A gas sensor cartridge rides on the head of a sewer robot and needs a housing that lets air reach its front only.

- Cartridge: 27.8 mm diameter, 70 mm long, loaded from the front and flush with the housing's mouth.
- Over the mouth: a sintered disc, 35 x 4 mm, on an O-ring 30 x 2 mm.
- A screwed cap, M38 x 1.5 for 13 mm, holds the disc. When its rear edge is home on the housing, the disc's back face is 16.3 mm ahead of that edge.
- Rear: a cable gland M12 x 1.5, 8 mm long, with room behind the cartridge for wiring.
- Held by a split clamp of 40 mm bore and 24 mm width, drawn shut by an M6 screw, near the rear.
- 30 mm around the axis is free.
- Damp, corrosive air and splashes; 10 a year.

Bright 6061 bar of 40 mm already fits the clamp, so the outside stays as drawn and only the front is turned down for the thread. The tube is 140 mm long.

The front bore is 28 mm. It steps down to 26 mm at 70 mm from the mouth, which stops the cartridge flush. Behind the step, 60 mm of bore is left for wiring, then a 10 mm end wall with the gland's port. The clamp grips this rear part, where the wall is 7 mm thick and won't close on the cartridge.

The cap seats on a shoulder 16 mm behind the mouth. That leaves the disc 0.3 mm clear of the tube, so it bears on rubber and not on metal. The recess for the O-ring is 1.2 mm deep; with the gap, the 2 mm cord is squeezed to 1.5 mm. A relief behind the thread lets the cap run home. Anodising protects the tube.

Left open, the 0.1 mm gap round the cartridge lets air that has passed the disc creep to its wiring. So before the cartridge goes in, the step gets a 1 mm bead of soft, solvent-free butyl sealant all round, from a long nozzle. The cartridge squashes it as it is pressed in flush, and that closes the gap. Silicone won't do, for its vapour can poison gas sensors.

CAD program (CadQuery, mm):

```python
"""Probe tube."""

import cadquery as cq

RING_GROOVE_H = 1.5
PROBE_CAN = dict(d=40, length=140, thread=38, bore=28)
CAP_THREAD_L = 16
WINDOW_FLOAT = 0.3
MODULE_L = 70  # from the mouth to the step, which gets a bead of butyl before the cartridge goes in
END_WALL = 10


def instrument_tube(d, length, thread, bore):
    """z runs forward from the rear face: a gland in the closed end, a step for the cartridge, an O-ring under the sintered disc at the mouth."""
    neck, floor = length - CAP_THREAD_L, length + WINDOW_FLOAT - RING_GROOVE_H
    return (
        cq.Workplane("XZ")
        .polyline([
            (6, 0), (d / 2 - 1.5, 0), (d / 2, 1.5), (d / 2, neck),
            (thread / 2 - 1.2, neck), (thread / 2 - 1.2, neck + 3), (thread / 2, neck + 3),
            (thread / 2, length - 1), (thread / 2 - 1, length),
            (bore / 2 + 3, length), (bore / 2 + 3, floor), (bore / 2, floor), (bore / 2, length - MODULE_L),
            (bore / 2 - 1, length - MODULE_L), (bore / 2 - 1, END_WALL), (6, END_WALL),
        ])
        .close()
        .revolve(360, (0, 0, 0), (0, 1, 0))
    )


result = instrument_tube(**PROBE_CAN)
```
